- Three of these tie two slotted rings into a cage for a plug-in power contact, and keep their slots in line.
- Taking the rear ring's inner face as zero, the front ring's inner face is at 37.48 mm. Both rings are 1.52 mm stainless sheet with 2.6 mm holes for the post.
- Beyond each ring there is 1.5 mm of free height.
- Sideways, copper fingers come within 4.3 mm of the post's axis. Spring coils pass 2.6 mm from it.
- Load: normally almost none. A clumsy fitter could put the whole 200 N fitting force through one post, pushing or pulling.
- The joint is permanent and must not work loose.
- It stands beside conductors carrying 630 A at 50 Hz, indoors, so it should not be magnetic.
- 90,000 a year.

The shoulders set the ring spacing, so this is a turned part: a 4.8 mm body, 37.48 mm long, with a 2.5 mm tail at each end. The body clears the spring coils by 0.2 mm; a 5.4 mm one would touch them.

Riveting the tails makes the joint permanent without a screw or nut. It needs soft metal, so I use annealed 304 rod, which is also non-magnetic. Cold-drawn rod would be harder to head and could turn slightly magnetic.

Each formed head is 3.8 mm across and 1.2 mm high, inside the 1.5 mm allowed, with a rounded rim. If one post takes all 200 N in tension, the tail sees 200 / 4.9 = 41 MPa, well below yield. The shoulder edges have a 0.2 mm radius, which leaves a flat face to bear on the ring.

The model, in OpenSCAD:

```openscad
// Post. Shouldered spacer, with both tails riveted over the rings.
// Drawn about its middle: the rings' inner faces are at z = -POST_L / 2 and POST_L / 2.
// REAR_RING_Z and FRONT_RING_Z are the rings' rear faces, measured from the contact's rear end.

$fn = 96;

RING_T = 1.52;  // stock sheet
REAR_RING_Z = 1.5;
FRONT_RING_Z = 40.5;
POST_D = 4.8;
POST_L = FRONT_RING_Z - REAR_RING_Z - RING_T;
SHOULDER_R = 0.2;
TAIL_D = 2.5;
HEAD_D = 3.8;
HEAD_H = 1.2;
HEAD_R = 1;

// Centred cylinder with both rims rounded
module rounded_cylinder(d, h, r) {
    rotate_extrude()
        intersection() {
            offset(r = r) offset(delta = -r) square([d, h], center = true);
            translate([0, -h / 2]) square([d, h]);
        }
}

// Rivet head standing on z = 0, with its top rim rounded
module head() {
    rotate_extrude()
        intersection() {
            offset(r = HEAD_R) offset(delta = -HEAD_R)
                square([HEAD_D, 2 * HEAD_H], center = true);
            square([HEAD_D, 2 * HEAD_H]);
        }
}

union() {
    rounded_cylinder(POST_D, POST_L, SHOULDER_R);
    // the tails run on into the middle of the heads
    cylinder(d = TAIL_D, h = POST_L + 2 * RING_T + HEAD_H, center = true);
    for (turn = [0, 180])
        rotate([turn, 0, 0])
            translate([0, 0, POST_L / 2 + RING_T])
                head();
}
```
